A tracked carrier needs a post on each side frame to hold the small rollers under the track's top run. A steel bar of 50 × 20 mm, its long edges chamfered 3 mm, drops into the post from above and must lift out for service. The bar carries a 25 mm cross axle, welded in, whose centre lies 93 mm above the frame's top strip; it also has an M6 thread in its front edge, 31 mm above the strip. The rollers' inner faces are 96 mm apart and turn either side of the post. The load is about 40 N at rest and 200 N in jolts, outdoors in mud. Yearly need: 400.

A bar that drops in and lifts out asks for a socket, and rectangular tube is one already. I saw S235 tube of 60 × 30 × 4 to 93 mm; its 52 × 22 opening leaves 2 mm each way round the bar, and the bar's chamfers clear the tube's inside corners.

The post ends level with the axle's centre. The axle therefore needs a saddle in each wide wall, milled as half of a 32 mm circle, which leaves room for the weld round the 25 mm axle. A 6.6 mm hole in the front wall, 31 mm up, is countersunk to 13.5 mm. Its screw pulls the bar against that wall, so the loose fit does not rattle. At 30 mm wide the post stays 33 mm clear of each roller.

The model, in build123d:

```python
"""Roller post."""

import math
from build123d import *

HEIGHT = 429
CLEARANCE = 192
TRACK_T = 42                                  # lug tip to the path of the wheels
ROLLER_D = 104
ROLLER_Z = HEIGHT - TRACK_T - ROLLER_D / 2
TUBE = 50
TUBE_R = 3
TOP = CLEARANCE + TUBE
POST_SCREW_Z = 273
STAND_L, STAND_W, STAND_WALL, SADDLE_D = 60, 30, 4, 32
HOLDER_HOLE = 6.6
HOLDER_SINK = 13.5


def outline(points):
    """A face inside corner points (x, y) or (x, y, radius)."""
    with BuildSketch(mode=Mode.PRIVATE) as face:
        with BuildLine():
            Polyline([p[:2] for p in points], close=True)
        make_face()
        for x, y, radius in (p for p in points if len(p) == 3):
            fillet(face.vertices().sort_by_distance((x, y, 0))[0], radius)
    return face.sketch if face.sketch.faces()[0].normal_at().Z > 0 else Sketch([-face.sketch.faces()[0]])


def half_section(points):
    """The face that a round piece is revolved from: points (radius, z) or (radius, z, corner radius)."""
    return Plane.XZ * outline(points)


def box_section(w, h, wall, radius=TUBE_R):
    with BuildSketch(mode=Mode.PRIVATE) as section:
        RectangleRounded(w, h, radius)
        Rectangle(w - 2 * wall, h - 2 * wall, mode=Mode.SUBTRACT)
    return section.sketch


def drill(at, along, diameter, depth, point=False):
    """Takes a hole out of the piece being built; point leaves the drill's cone at its end."""
    r = diameter / 2
    tip = depth + (r / math.tan(math.radians(59)) if point else 0)
    revolve(Plane(at, z_dir=along).location * half_section([(0, 0), (r, 0), (r, depth), (0, tip)]), Axis(at, along), mode=Mode.SUBTRACT)


with BuildPart() as post:
    extrude(box_section(STAND_L, STAND_W, STAND_WALL), ROLLER_Z - TOP)
    drill((0, -STAND_W / 2, ROLLER_Z - TOP), (0, 1, 0), SADDLE_D, STAND_W)  # saddles clear the axle's weld
    with Locations(Plane((-STAND_L / 2, 0, POST_SCREW_Z - TOP), z_dir=(-1, 0, 0))):
        CounterSinkHole(HOLDER_HOLE / 2, HOLDER_SINK / 2, STAND_WALL, counter_sink_angle=90)

result = post.part
```
